A small post holds the fine-feed head beside a handwheel. It stands on a collar 8 mm thick with a reamed 14 mm hole, and the head sits flat on its top, 93.8 mm above the collar. One M6 countersunk screw, 16 mm long, comes down through the head's 7 mm floor.

The post's axis is 60 mm from the worm's, and the drive housing beside it has a radius of 43 mm. The fine feed pushes sideways with up to 55 N, 12 mm above the post's top. Half a millimetre of fine screw is one full turn, so the post should give way by less than a tenth of that. It stands in the open, near hands and coolant. We make 30 a year.

Stiffness sets the diameter. As a 16 mm rod, 93.8 mm long, the post gives way by about 0.033 mm at the height of the 55 N push, against the 0.05 mm allowed. It also stays 9 mm clear of the housing.

All steels are equally stiff, and the stress at the 14 mm pin is only 55 x 105.8 / 269 = 22 MPa. Free-cutting bright bar therefore does, turned at the ends and nickel-plated against coolant.

The pin is knurled to 14.02 mm for a press fit, and the shoulder above it seats on the collar and keeps the post square. It is 7.5 mm long, half a millimetre less than the collar's thickness, so it can't stand out underneath. The top has an M6 thread 12 mm deep, for the 9 mm of screw that reaches it.

The model, in build123d:

```python
"""Table post."""

import functools
import math
from typing import NamedTuple
from build123d import *

COARSE = {3: 0.5, 4: 0.7, 5: 0.8, 6: 1, 8: 1.25, 10: 1.5, 12: 1.75}
TABLE_CRANK = 270
TIGHT = 0.02  # interference of dowels, of knurled seats and of the spindle's head
PINCH = 0.2  # by which a clamped piece stands proud, so that the screws squeeze it
EDGE = 0.5  # broken edges
TABLE_FACE = 126  # the machined face that the rotation worm comes out of
COLLAR_T = 8
POST_D = 16
POST_PIN_D = 14
POST_ANGLE = 25
HUB_FROM = 79
HEAD_FLOOR = 7
HEAD_Z = HUB_FROM - HEAD_FLOOR - 1


class Drive(NamedTuple):
    face: float  # the casting's face
    housing: float  # the drive housing's back
    flange_l: float
    bore_end: float
    collar: float  # the line of the collar's screws
    post_side: int
    crank: float
    knob: float  # the one of the handwheel's three holes that the clamp knob is in
    stop_side: float  # the side that the sleeve's stop screws come from
    stop_screws: tuple  # each one's z, and its side of the sleeve; the first closes the mesh

    @property
    def post(self):
        return self.collar + self.post_side * POST_ANGLE

    @property
    def shoulder(self):
        """The face of the sleeve that the collar bears on."""
        return self.face + PINCH


TABLE_DRIVE = Drive(TABLE_FACE, 157, 14, -66, 255, -1, TABLE_CRANK, 180, 180, ((100, -1), (64, 1)))
POINT = 0.3  # a drill's point, in diameters


class Bore(NamedTuple):
    d: float
    depth: float
    thread: tuple = None  # diameter, pitch, depth
    ream: float = None  # reamed depth
    sink: tuple = None  # counterbore: diameter, depth
    cone: float = None  # countersink diameter
    through: bool = False
    proud: float = 0  # how far metal may stand over the plane
    edge: float = 0  # by which a counterbore's mouth is broken


class Holes(NamedTuple):
    name: str
    plane: Plane
    points: list
    bore: Bore


def tapped(m, depth, pitch=None, drill=None, through=False, **more):
    pitch = pitch or COARSE[m]
    return Bore(round(m - pitch + 0.01, 1), drill or (depth if through else depth + 3 * pitch), (m, pitch, depth), through=through, **more)


def above(z):
    return Plane.XY.offset(z)


def half_section(corners):
    """Half of a turned piece from corners (diameter, z); a third number chamfers that corner, or rounds it if negative."""
    points, arcs = [Vector(c[0] / 2, c[1]) for c in corners], {}
    path = []
    for k, (corner, p) in enumerate(zip(corners, points)):
        size = corner[2] if len(corner) > 2 else 0
        a, b = (points[k - 1] - p).normalized(), (points[(k + 1) % len(points)] - p).normalized()
        if size < 0:
            arcs[len(path)] = p + (a + b) * -size * (1 - math.sqrt(0.5))
        path += [p + a * abs(size), p + b * abs(size)] if size else [p]
    with BuildSketch(Plane.XZ) as half:
        with BuildLine():
            for k, p in enumerate(path):
                q = path[(k + 1) % len(path)]
                ThreePointArc(p, arcs[k], q) if k in arcs else Line(p, q)
        make_face()
    return half.sketch


@functools.cache
def hole_shape(bore):
    """What a hole takes away, from z = 0 downward."""
    top = bore.proud + 1
    corners = [(0, top)]
    start = 0
    if bore.sink:
        start = -bore.sink[1]
        mouth = bore.sink[0] + 2 * bore.edge
        corners += [(mouth, top), *[(mouth, 0), (bore.sink[0], -bore.edge)] * bool(bore.edge), (bore.sink[0], start)]
    d = bore.thread[0] if bore.thread else bore.d
    if bore.cone:
        corners += [(bore.cone, top), (bore.cone, 0), (d, (d - bore.cone) / 2)]
    else:
        corners += [(d, start if bore.sink else top)]
    if bore.thread and bore.thread[2] < bore.depth:
        corners += [(d, -bore.thread[2]), (bore.d, -bore.thread[2])]
        d = bore.d
    corners += [(d, -bore.depth - 0.5), (0, -bore.depth - 0.5)] if bore.through else [(d, -bore.depth), (0, -bore.depth - POINT * d)]
    with BuildPart() as hole:
        revolve(half_section(corners), Axis.Z)
    return hole.part


def drill(groups):
    """Makes these groups of holes in the piece that is being built."""
    for group in groups:
        add([group.plane.location * Pos(*p) * hole_shape(group.bore) for p in group.points], mode=Mode.SUBTRACT)


def post_length(drive):
    return drive.housing + HEAD_Z - drive.shoulder - COLLAR_T


def post_hole(drive):
    return Holes("head screw", above(post_length(drive)), [(0, 0)], tapped(6, 12))


drive = TABLE_DRIVE

pin = POST_PIN_D + TIGHT  # knurled
with BuildPart() as rod:
    revolve(half_section([(0, 0.5 - COLLAR_T), (pin, 0.5 - COLLAR_T, EDGE), (pin, 0), (POST_D, 0), (POST_D, post_length(drive), EDGE), (0, post_length(drive))]), Axis.Z)
    drill([post_hole(drive)])

result = rod.part
```
